A 1 mm thick brass wheel drives this pinion, which turns freely on a fixed, hardened 2.01 mm steel pin and drives the next brass wheel of a servo's gear train: 49 teeth, module 0.3, 20 degrees, profile shift -0.4, at 9 mm centres. Taking its lower end, where the driving wheel sits, as zero, the driven wheel lies at 1.4 to 2.7 mm, and another gear on the same pin needs 6.3 of the 9.6 mm between the pin's end bushes. It runs greased at up to 3,800 rpm and carries 35 mN m at stall; the yearly need is 20,000.

This gear is also a bearing, sliding on its pin at 3.14 x 2.01 x 3,800 / 60,000 = 0.4 m/s. Phosphor bronze runs well on hardened steel and needs no separate bush, for which there is no room: with 11 teeth the root circle is 2.79 mm, and the 2.03 mm bore leaves 0.38 mm of wall.

The tooth force is 35 / 1.65 = 21 N on 1.3 mm of face, or about 180 MPa in bending with a form factor of 0.3, which the bronze takes.

It is turned, reamed and hobbed in one run of teeth. Over the lowest 1 mm the teeth are cropped from 4.08 to 3.5 mm. They enter a matching hole in the driving wheel and carry the torque, and the full teeth above form the shoulder that the wheel rests against. At 3.1 mm long it leaves 0.2 mm of end play on the pin.

CAD program (CadQuery, mm):

```python
"""First pinion."""

import math
import cadquery as cq

EDGE = 0.1
FIRST_MESH = (0.3, 11, 49, 0.04)
SHIFT, TOPPING, PRESSURE_ANGLE = 0.4, 0.1, 20  # pinions are shifted out and topped to a land of nearly 0.5 module, wheels are shifted in
PIN_BORE = 2.03  # the gears' reamed bores; the stub's press closes them by 0.004, the thin first pinion's by 0.007
FIRST_WHEEL_T, FIRST_PINION_L = 1, 3.1
FIRST_STUB = (3.5, 2.9)


def polar(radius, angle):
    return radius * math.cos(angle), radius * math.sin(angle)


def tip_diameter(module, teeth, shift):
    return module * (teeth + 2 + 2 * shift)


def root_diameter(module, teeth, shift):
    return module * (teeth - 2.5 + 2 * shift)


def pinion_tip(mesh):
    return tip_diameter(*mesh[:2], SHIFT - TOPPING)


def toothed(module, teeth, shift, tip_d=None, root_d=None, backlash=0, pressure_angle=PRESSURE_ANGLE):
    """The section of an involute gear, with a tooth on +X."""
    alpha = math.radians(pressure_angle)
    base = module * teeth / 2 * math.cos(alpha)
    tip, root = (tip_d or tip_diameter(module, teeth, shift)) / 2, (root_d or root_diameter(module, teeth, shift)) / 2
    thickness = module * (math.pi / 2 + 2 * shift * math.tan(alpha)) - backlash

    def half_tooth(radius):
        roll = math.acos(min(base / radius, 1))
        return thickness / (module * teeth) + math.tan(alpha) - alpha - math.tan(roll) + roll

    foot = root if root_d else root + 0.25 * module  # a hobbed root is rounded
    radii, pitch = (foot, (max(foot, base) + tip) / 2, tip), 2 * math.pi / teeth
    section = cq.Workplane("XY").moveTo(*polar(foot, -half_tooth(foot)))
    for k in range(teeth):
        rising = [polar(r, k * pitch - half_tooth(r)) for r in radii]
        falling = [polar(r, k * pitch + half_tooth(r)) for r in reversed(radii)]
        section = (
            section.threePointArc(*rising[1:])
            .threePointArc(polar(tip, k * pitch), falling[0])
            .threePointArc(*falling[1:])
            .threePointArc(polar(root, (k + 0.5) * pitch), polar(foot, (k + 1) * pitch - half_tooth(foot)))
        )
    return section.close()


def pinion_section(mesh):
    return toothed(*mesh[:2], SHIFT, tip_d=pinion_tip(mesh))


mesh = FIRST_MESH
length = FIRST_PINION_L
stub = FIRST_STUB
stub_length = FIRST_WHEEL_T

turning = (
    cq.Workplane("XZ")
    .polyline([(stub[0] / 2 - EDGE, 0), (stub[0], 0), (stub[0], stub_length), (stub[0] / 2, stub_length), (stub[0] / 2, 2 * EDGE)])
    .close()
    .revolve(360, (0, 0), (0, 1))
)

pinion = (
    pinion_section(mesh)
    .extrude(length)
    .cut(turning)
    .faces(">Z")
    .workplane(origin=(0, 0, length))
    .hole(PIN_BORE)
)

result = pinion
```
